- Carries a small obstacle radar upright in front of a landing gear's crossbar. 500 a year.
- Datum: a point on the plate's back face; x across, y up, the radar in front.
- Radar: 85 g, mounting flange 72 x 48, centred at (0, 12). Four M3 screws with nuts behind, at x ±32, y 32 and -8.
- Crossbar: 25.4 mm tube along x, its axis at y = -19 and 14.8 behind the back face.
- Two rubber-lined pipe clips on that tube take M5 screws at (±47, -2).
- Landings at 2 g, vibration, spray and mud. The clips' grip on the tube keeps the radar from tilting.

The load is tiny: 85 g at 2 g is 1.7 N. What counts is a flat, stiff seat that spray doesn't attack. Phenolic laminate, 2.5 mm thick, gives that without a coating, and 500 a year are quickly routed from sheet.

The plate is 116 × 74 mm. Its height leaves 1 mm above the radar's flange. Its width puts the clips' screws outside the flange, with 6 mm between their heads and its edge, so the radar can stay on while the plate is taken off. Some 8 mm of laminate remains outside each M5 hole, enough to keep it from splitting.

Screw holes are 3.4 mm for the radar and 5.5 mm for the clips, which takes up their scatter on the tube.

The upper corners are cut off by 15 mm and all corners rounded. There is a 28 × 10 mm window below the radar, and six spare 3.4 mm holes stand near the edges.

The part in FreeCAD (millimetres):

```python
"""Radar plate."""

import FreeCAD as App
import Part
from FreeCAD import Vector

CLEAR = {3: 3.4, 4: 4.5, 5: 5.5, 6: 6.6}  # clearance holes
BAR_Z = 76
RADAR_PLATE, RADAR_AT, RADAR_SCREW, RADAR_CLIP = (116, 74, 2.5), (148, 95), (32, 20), 47
RADAR_CORNER, RADAR_SPARES = 15, [(54, 15), (54, -32), (31, -32)]  # cut top corners, and spare holes on each side
RADAR_UP = 12
P_CLIP_ARM = 17
QUARTERS = [(1, -1), (1, 1), (-1, 1), (-1, -1)]
RADAR_HOLES = [(sx * RADAR_SCREW[0], RADAR_UP + sy * RADAR_SCREW[1]) for sx, sy in QUARTERS]
CLIP_HOLES = [(s * RADAR_CLIP, BAR_Z + P_CLIP_ARM - RADAR_AT[1]) for s in (1, -1)]


def upright_edges(shape):
    return [e for e in shape.Edges if abs(e.Vertexes[0].Z - e.Vertexes[-1].Z) > 1]


width, height, thick = RADAR_PLATE
x, y = width / 2, height / 2
plan = [
    (-x, -y),
    (x, -y),
    (x, y - RADAR_CORNER),
    (x - RADAR_CORNER, y),
    (-x + RADAR_CORNER, y),
    (-x, y - RADAR_CORNER),
]
outline = Part.makePolygon([Vector(px, py, 0) for px, py in plan + plan[:1]])
plate = Part.Face(outline).extrude(Vector(0, 0, thick))
plate = plate.makeFillet(3, upright_edges(plate))

window = Part.makeBox(28, 10, thick + 2, Vector(-14, -26 - 5, -1))
cuts = [window.makeFillet(2, upright_edges(window))]
for hx, hy in RADAR_HOLES + [(s * sx, sy) for sx, sy in RADAR_SPARES for s in (1, -1)]:
    cuts.append(Part.makeCylinder(CLEAR[3] / 2, thick + 2, Vector(hx, hy, -1)))
for hx, hy in CLIP_HOLES:
    cuts.append(Part.makeCylinder(CLEAR[5] / 2, thick + 2, Vector(hx, hy, -1)))

result = plate.cut(cuts)
Part.show(result)
```
